Cover screws on a factory vehicle sit in round wells, which should be closed against dirt and look tidy. The cap comes off whenever the cover does, so it must survive repeated use. 600 a year, painted to match.

Datum: the well's floor.

- The well is 18 mm in diameter and 8 mm deep.
- Its lowest 1.7 mm is widened to 19.4 mm.
- On the floor lie a washer, 12 mm across and 1 thick, and a screw head, 7.6 mm across and 2.2 high.
- The cap must stay below the surrounding face.
- It goes in by thumb and comes out with a thin pick, without harm to the paint round the well.

A snap fit needs fine slits and undercuts, and 600 a year does not pay for a mould with slides. PA12 printed from powder gives them without a tool, and it bends without cracking.

The cap is a cup, 17.6 mm in diameter and 5.5 high, so it lies 2.5 mm below the face. Inside it is 14 mm wide and 4.3 deep, which clears washer and screw head.

Two arms are slit free along the skirt, each over 72° of the circle. A barb at each free end reaches 0.5 mm behind the well's edge. Because the arms run round the skirt they are about 7.2 mm long from the root to the near end of the barb, where upright ones would have under 4. That end too must give way by 0.5 mm, so at 1.8 mm thick they strain by about 2.6% as they pass.

Above each barb a notch in the rim lets the pick in to press it free.

CAD program (FreeCAD, mm):

```python
"""Screw cap."""

import FreeCAD as App
import Part
from FreeCAD import Vector

CAP_D, CAP_SUNK, CAP_WELL, CAP_BARB = 18, 2.5, 8, 0.5
ORIGIN, AXIS = Vector(0, 0, 0), Vector(0, 0, 1)


def sector(points, start, arc):
    """Revolve an (r, z) profile about Z, from the angle start through arc."""
    corners = [Vector(r, 0, z) for r, z in points]
    face = Part.Face(Part.makePolygon(corners + corners[:1]))
    return face.revolve(ORIGIN, AXIS, arc).rotated(ORIGIN, AXIS, start)


roof, skirt, barb = CAP_WELL - CAP_SUNK - 1.2, CAP_D / 2 - 0.2, CAP_D / 2 + CAP_BARB
cap = Part.makeCylinder(skirt, roof + 1.2)
cap = cap.cut(Part.makeCylinder(skirt - 1.8, roof))
for turn in (0, 180):  # two barbed arms, slit free along the skirt
    for foot, arc in ((0, 6), (roof - 0.6, 78)):
        cap = cap.cut(sector([(skirt - 3, foot), (barb, foot), (barb, roof), (skirt - 3, roof)], turn, arc))
    cap = cap.fuse(sector(
        [(skirt - 0.5, 0), (skirt, 0), (barb, 1.2), (barb, 1.5), (skirt - 0.5, 1.5)], turn + 6, 20))
    # a pick goes in here and frees the barb
    cap = cap.cut(sector(
        [(skirt - 1, roof), (barb, roof), (barb, roof + 2), (skirt - 1, roof + 2)], turn + 6, 20))

result = cap.removeSplitter()
Part.show(result)
```
